Design the first intermediate gear in the three-stage drive of a cat toy's wheel. It spins on a fixed steel pin, 0.8 mm across. Heights start at the thrust face of the frame below it.

- Driven by: PA6 pinion, 9 teeth, shift +0.5, at 5.53 mm, from -0.25 to 1.95 mm. Ratio 3.11.
- Drives: PA6 wheel, 31 teeth, shift -0.5, at 5.98 mm, from 1.95 to 3.25 mm. Ratio 3.44.
- Both meshes: module 0.3, 20°, centres ±0.05 mm.
- The cover's thrust face is at 3.65 mm. Some end play is needed, and the two large wheels must never touch.
- Speed 4,500 rpm; torque 1.5 mN m with the motor stalled.
- Grease at assembly only.
- Annual need: 120,000.

Both neighbours are PA6, so acetal gives each mesh two different plastics. The ratios set 28 teeth on the wheel and 9 on the pinion, moulded as one piece so that no joint has to carry the torque.

The wheel is 1.2 mm wide, from 0.15 to 1.35 mm. That leaves 0.6 mm to the next wheel, or 0.3 mm when both float toward each other by 0.15 mm. The pinion runs on to 3.5 mm, 0.25 mm past the wheel it drives, and leaves 0.15 mm under the cover.

At stall the pinion's teeth carry 1.5 / 1.35 = 1.1 N. The pinion is shifted out by 0.5 against undercut and the wheel in by the same. The wheel's teeth are longer than standard, to keep contact when the centres spread.

The 0.86 mm bore runs freely on the pin. The injection gate sits in a well 0.3 mm deep under the wheel, where its scar can't rub on the frame.

CAD program (build123d, mm):

```python
"""First gear. The frame's thrust face, from which the brief counts its heights, lies at Z 7.15 here."""

import math
from build123d import *

def polar(r, angle, about=(0, 0)):
    return about[0] + r * math.cos(math.radians(angle)), about[1] + r * math.sin(math.radians(angle))


MODULE = 0.3
SHIFT = 0.5
BACKLASH = 0.06
PINION_FORM, WHEEL_FORM = (0.94, 1.5), (1.25, 1.35)  # addendum and dedendum in modules: the wheels' long teeth mesh from 0.04 under to 0.19 over their centres
PINION_TEETH, WHEEL_TEETH = 9, (28, 31, 37)
STAGE_Z = ((7.3, 8.5), (9.1, 10.4), (11, 12.5))  # faces of the three wheels, which stay 0.3 apart when they float toward each other
PINION_OVER = 0.25
WELL_R, WELL_D, WELL_DEPTH = (2.2, 2.5, 3.4), 1.7, 0.3  # each wheel's gate lies in a well
PIN_D = 0.8
RUN_PLAY = 0.06
LEAD_IN = 0.3


def tan(angle):
    return math.tan(math.radians(angle))


def turn(profile, at=(0, 0), mode=Mode.ADD):
    """Revolves a (radius, z) outline about the upright through at."""
    with BuildSketch(Plane((*at, 0), x_dir=(1, 0, 0), z_dir=(0, -1, 0))) as section:
        Polygon(*profile, align=None)
    return revolve(section.sketch, Axis((*at, 0), (0, 0, 1)), mode=mode)


def peg(at, d, root, tip, draft=0.0, mode=Mode.ADD, lead=0.0):
    """A round boss or hole of diameter d at its tip, which widens toward its root; lead is the length of a cone at the tip."""
    end = [(d / 2, tip - math.copysign(lead, tip - root)), (d / 2 - lead * tan(30), tip)] if lead else [(d / 2, tip)]
    return turn([(0, root), (d / 2 + abs(tip - root) * tan(draft), root), *end, (0, tip)], at, mode)


def bore(at, d, mouth, floor, lead=LEAD_IN, draft=0.0):
    """A hole with a lead-in at its mouth; with draft, d is its mean diameter."""
    lean = abs(floor - mouth) / 2 * tan(draft)
    step = math.copysign(lead, floor - mouth)
    return turn([(0, mouth), (d / 2 + lean + lead * tan(30), mouth), (d / 2 + lean, mouth + step), (d / 2 - lean, floor), (0, floor)], at, Mode.SUBTRACT)


def teeth(count, z):
    """Involute spur teeth of 20 degrees; the pinions are shifted out, and their wheels in and thinned by the backlash."""
    shift, thinned, (addendum, dedendum) = (SHIFT, 0, PINION_FORM) if count == PINION_TEETH else (-SHIFT, BACKLASH, WHEEL_FORM)
    pitch = MODULE * count / 2
    base, tip, root = pitch * math.cos(math.radians(20)), pitch + MODULE * (addendum + shift), pitch - MODULE * (dedendum - shift)
    involute = lambda r: math.tan(a := math.acos(min(base / r, 1))) - a
    half = lambda r: math.degrees((MODULE * (math.pi / 2 + 2 * shift * tan(20)) - thinned) / (2 * pitch) + involute(pitch) - involute(r))
    radii = [base + (tip - base) * f for f in (0, 0.15, 0.4, 0.7, 1)]
    with BuildSketch(Plane.XY.offset(z)) as outline:
        with BuildLine():
            for k in range(count):
                a, b = k * 360 / count, (k + 1) * 360 / count
                Spline([polar(r, a - half(r)) for r in radii])
                Line(polar(tip, a - half(tip)), polar(tip, a + half(tip)))
                Spline([polar(r, a + half(r)) for r in reversed(radii)])
                ThreePointArc(polar(base, a + half(base)), polar(root, (a + b) / 2), polar(base, b - half(base)))
        make_face()
    return outline.sketch


stage = 0

low, high, top = *STAGE_Z[stage], STAGE_Z[stage + 1][1] + PINION_OVER
with BuildPart() as gear:
    extrude(teeth(WHEEL_TEETH[stage], low), high - low, dir=(0, 0, 1))
    extrude(teeth(PINION_TEETH, high), top - high, dir=(0, 0, 1))
    bore((0, 0), PIN_D + RUN_PLAY, low, top)
    peg((WELL_R[stage], 0), WELL_D, low, low + WELL_DEPTH, 10, Mode.SUBTRACT)

result = gear.part
```
